Each jaw of a bag gripper swings on one shaft. The jaw's plates are welded to it, and it turns in two ball bearings.

- Datum: mid-length. The bearings' inner rings have a 20 mm bore and sit from 126 to 161 mm out on each side, clamped by set screws.
- Steel plates are welded on at -53, at ±108 and at about 92 mm, the last on the plus side in one jaw and on the minus side in the other; they are bored to suit the shaft.
- At each grip, an air cylinder pushes across the shaft at -53 mm with 1.2 kN. There are nearly two million grips a year.
- Rarely, with the other jaw jammed, a link adds 2.1 kN at the 92 mm plates.
- The jaw swings 50 degrees.
- Feed dust and rubbing bags: paint wouldn't last.
- 240 a year.

Fatigue at the welds decides this shaft. Between bearings 296 mm apart, 1.2 kN at -53 mm bends it with about 76 N m. A plain 20 mm bar, matching the bearings, would see 97 MPa there, too much for a welded joint over millions of grips. At 26 mm it is 44 MPa. In the rare jam, with link and cylinder on the same side and pushing the same way, it is about 157 N m, or 91 MPa, well under yield.

So the shaft is 26 mm thick for 244 mm and steps down to 20 mm journals, each 43 mm long. The shoulders stand at 122 mm, outside the last welded plate and 4 mm short of the bearing ring. A 2 mm fillet eases the step, where only the last 26 mm of span bends it.

Stainless 304 needs no paint and welds to jaw plates of the same steel. Drawn bar is already true at 26 mm, so it is sawn to 330 mm and only the journals are turned, held in a collet.

The model, in build123d:

```python
"""Jaw shaft."""

from build123d import *

LEAD_IN, SMALL_CHAMFER = 0.8, 0.5
UCP204 = (20, 33, 127, 38, 14, 95, 10)
JAW_SHAFT_L = 330
JAW_SHAFT_D, JOURNAL_D, JOURNAL_L, JOURNAL_FILLET = 26, UCP204[0], 43, 2  # the shaft is thicker between its bearings, where levers, cranks and arms are welded on


def outline(*corners):
    """A polygon as a sketch; a third number rounds that corner."""
    area = sum(a[0] * b[1] - b[0] * a[1] for a, b in zip(corners, corners[1:] + corners[:1]))
    with BuildSketch(mode=Mode.PRIVATE) as sketch:
        Polygon(*[c[:2] for c in (corners if area > 0 else corners[::-1])], align=None)
        for corner in corners:
            if len(corner) > 2:
                fillet(sketch.vertices().sort_by_distance((*corner[:2], 0))[0], corner[2])
    return sketch.sketch


r, j, end, c = JAW_SHAFT_D / 2, JOURNAL_D / 2, JAW_SHAFT_L / 2, LEAD_IN
shoulder = end - JOURNAL_L
half = [(end, 0), (end, j - c), (end - c, j), (shoulder, j, JOURNAL_FILLET), (shoulder, r - SMALL_CHAMFER), (shoulder - SMALL_CHAMFER, r)]
with BuildPart() as part:
    revolve(outline(*half, *[(-x, *rest) for x, *rest in reversed(half)]), Axis.X)

result = part.part
```
